Under the power connector's block on a servo motor there is a joint to seal to IP65. Measure from the block's centre.

The block is 42 mm square. It stands on four corner feet 1.2 mm high, which touch the housing metal to metal and earth the block. The feet fill the corners beyond a diagonal line that runs through each screw. The M3 screws are at ±15.5 mm both ways. The block's inside is open over a 35 mm square whose corners are cut back by 11 mm. The housing below is flat for 40 mm across, then grooved.

Wires pass through the middle. The joint meets oil mist and swarf, from -20 °C up to about 105 °C on a hard-worked motor. The screws' threads are sealed separately. One per motor, 20,000 a year.

The feet fix the gap at 1.2 mm, so the gasket's thickness sets its squeeze. At 1.5 mm it is pressed by a fifth, enough to seal while the feet still touch metal.

Nitrile resists oil and is cheap. Its weak side is heat: 105 °C is near its upper end, and it will age faster there than a costlier rubber.

The shape is flat with a plain outline, so it is cut from sheet on a steel-rule die. It follows the block's edge and its inner opening. The band is 3.5 mm wide along the sides, of which at least 2.5 mm lies on the housing's flat. At the corners it stops 0.4 mm short of the feet, so it cannot creep under them and break the earth. The screws notch its corners, and about 3 mm of rubber remains inside them.

CAD program (CadQuery, mm):

```python
"""Block gasket."""

import math
import cadquery as cq

BLOCK_W = 42
BLOCK_POCKET = 35
BLOCK_POCKET_CORNER = 11
BLOCK_HOLE = 3.6
BLOCK_GASKET_T = 1.5
BLOCK_GASKET_PLAY = 0.4
SOCKET_HOLES = 31
SOCKET_SCREWS = [(x * SOCKET_HOLES / 2, y * SOCKET_HOLES / 2) for x, y in ((-1, -1), (1, -1), (1, 1), (-1, 1))]


def block_mouth(height):
    return (
        cq.Workplane("XY")
        .rect(BLOCK_POCKET, BLOCK_POCKET)
        .extrude(height)
        .edges("|Z")
        .chamfer(BLOCK_POCKET_CORNER)
        .edges("|Z")
        .fillet(3)
    )


def between_feet(height, play=0):
    """The block's feet are its four corners beyond this square, which runs through the screws."""
    side = SOCKET_HOLES * math.sqrt(2) - 2 * play
    return cq.Workplane("XY").rect(side, side).extrude(height).rotate((0, 0, 0), (0, 0, 1), 45)


screw_holes = cq.Workplane("XY").pushPoints(SOCKET_SCREWS).circle(BLOCK_HOLE / 2).extrude(BLOCK_GASKET_T)

gasket = (
    cq.Workplane("XY")
    .rect(BLOCK_W, BLOCK_W)
    .extrude(BLOCK_GASKET_T)
    .intersect(between_feet(BLOCK_GASKET_T, BLOCK_GASKET_PLAY))
    .cut(screw_holes)
    .edges("|Z")
    .fillet(0.5)
    .cut(block_mouth(BLOCK_GASKET_T))
)

result = gasket
```
